- One of three catches that let a BMX rear hub coast and lock it to the driver when the rider pedals.
- Datum: the driver's axis; lengths run from its inner end.
- It rocks in a round pocket of 2.1 mm radius, centred 14.3 mm from the axis and 9 mm deep. A 3 mm wide slot beside the pocket lets it fold in.
- Round it lies a ring with 45 teeth: tips at 16.9 mm radius, roots at 17.8 mm. The steep flank to be pushed has its root 21° ahead of the pocket's centre.
- A spring ring of 0.8 mm wire, 15.35 mm mean radius, runs in a groove from 1.1 to 2.4 mm. It presses inwards and must push the catch out.
- Load: 1.5 kN along the catch at each pedal stroke.
- Greased; some water may enter.
- 60,000 a year.

The catch works as a short strut between pocket and tooth. Its root is a 2 mm radius round that takes the thrust in the 2.1 mm pocket, so no pin is needed. The tip lies 6.7 mm from the pivot and reaches to within 0.06 mm of the tooth root, so it bears deep in the tooth.

For the first 2.4 mm of its length the outer side is cut away, leaving a low heel. The spring ring passes there and presses on the heel behind the pivot, which lifts the tip. One ring thus serves all three catches.

The remaining 6.4 mm carries the load. Spread over about 6.4 x 1.1 mm, 1.5 kN would make some 210 MPa; the tip's edge bears first and sees more, which calls for a hard surface. At 60,000 a year I press and sinter the part in steel and harden it to 55 HRC. The outline and the one step come straight from the die. The length is 8.8 mm, 0.2 mm less than the pocket's depth.

The model, in CadQuery:

```python
"""Pawl; the origin is the pocket's centre at the driver's inner end, and y points away from the driver's axis."""

import math

import cadquery as cq

RATCHET_ROOT = 17.8
POCKET_L = 9
PAWL_AT = 14.3
PAWL_R = 2
PAWL_REACH = 21
HEEL_L = 2.4


def polar(r, angle):
    a = math.radians(angle)
    return cq.Vector(r * math.cos(a), r * math.sin(a), 0)


tip = polar(RATCHET_ROOT - 0.06, 90.05 - PAWL_REACH) - cq.Vector(0, PAWL_AT, 0)
tip_angle = math.degrees(math.atan2(tip.y, tip.x))

arm = (
    cq.Workplane("XY")
    .polyline([(0, -0.8), polar(tip.Length, tip_angle - 14), tip, (4.4, 1.85), (0, 1.9)])
    .close()
    .extrude(POCKET_L - 0.2)
)
# the spring ring bears on the heel that is left, and so lifts the tip
heel_cut = (
    cq.Workplane("XY")
    .polyline([(-3, 0.9), (3, -0.55), (7, -0.55), (7, 4), (-3, 4)])
    .close()
    .extrude(HEEL_L)
)
pawl = cq.Workplane("XY").circle(PAWL_R).extrude(POCKET_L - 0.2).union(arm).cut(heel_cut)

result = pawl
```
